A camera barrel hangs on the side of a robot's pan-tilt head and tilts 90 degrees up and down. Design the shaft that carries it. Positions run outward from the inner bearing's inner face.

- Two bearings, 25 x 37 x 7, lie at 0 to 7 and 17 to 24.
- A lip seal for a 28 shaft lies at 25 to 31.
- The barrel is stainless, 84 across with 4 mm walls. Its axis crosses the shaft's at 80, and it has a 28.25 hole.
- Inside the head, a gear of 25 bore fills -21 to 0. It brings up to 4 N m, and has an M5 set screw at -16.
- The barrel and its fittings weigh 4 kg; allow 5 g.
- A 4 mm cable must pass from head to barrel.
- Rain, hose water, heat. 100 a year.

The cable decides the form: a hollow shaft lets it pass inside, where it only twists as the camera tilts. A 12 mm bore leaves ample room for the 4 mm cable.

I turn it from 304, because it stands in the wet and is welded to a stainless barrel. From the inside it steps up once for each neighbour. It is 24.98 for the gear, 25 for the bearings up to a shoulder at 24, then 28 for the seal. It ends at 43, which takes it through the barrel's wall.

The barrel at 5 g weighs 196 N. Its axis is 59.5 from the outer bearing's centre, so the moment is 11.7 N m and the stress 8 MPa. The bearings set the diameter, not strength.

The 4 N m would put 320 N on the gear's set screw at the surface. A pocket at -16, 5.2 across and 1.5 deep, takes the screw's tip so that it can't slip round.

CAD program (CadQuery, mm):

```python
"""Tilt shaft."""

import cadquery as cq

TILT_GEAR_X = -40
BARREL_X = -120
BARREL_D = 84
EDGE = 0.5  # lead-in on the square corners

TILT_RACES = (0, 17)
TILT_SHAFT_START = -21
TILT_SHAFT_END = TILT_GEAR_X - BARREL_X - BARREL_D / 2 + 5
SHOULDER_Z = TILT_RACES[1] + 7
GEAR_R, RACE_R, SHOULDER_R, BORE_R = 24.98 / 2, 25 / 2, 28 / 2, 12 / 2
GEAR_SCREW_Z, DIMPLE = 16, (5.2, 1.5)  # the set screw's tip enters a pocket in the shaft

# Half the section of the shaft, on the XZ plane
shaft = (
    cq.Workplane("XZ")
    .polyline(
        [
            (BORE_R + EDGE, TILT_SHAFT_START),
            (GEAR_R - EDGE, TILT_SHAFT_START),
            (GEAR_R, TILT_SHAFT_START + EDGE),
            (GEAR_R, TILT_RACES[0]),
            (RACE_R, TILT_RACES[0]),
            (RACE_R, SHOULDER_Z),
            (SHOULDER_R - EDGE, SHOULDER_Z),
            (SHOULDER_R, SHOULDER_Z + EDGE),
            (SHOULDER_R, TILT_SHAFT_END - EDGE),
            (SHOULDER_R - EDGE, TILT_SHAFT_END),
            (BORE_R + EDGE, TILT_SHAFT_END),
            (BORE_R, TILT_SHAFT_END - EDGE),
            (BORE_R, TILT_SHAFT_START + EDGE),
        ]
    )
    .close()
    .revolve(360, (0, 0, 0), (0, 1, 0))
)

dimple = (
    cq.Workplane("XZ", origin=(0, -RACE_R + DIMPLE[1], -GEAR_SCREW_Z))
    .circle(DIMPLE[0] / 2)
    .extrude(DIMPLE[1] + 0.5)
)

result = shaft.cut(dimple)
```
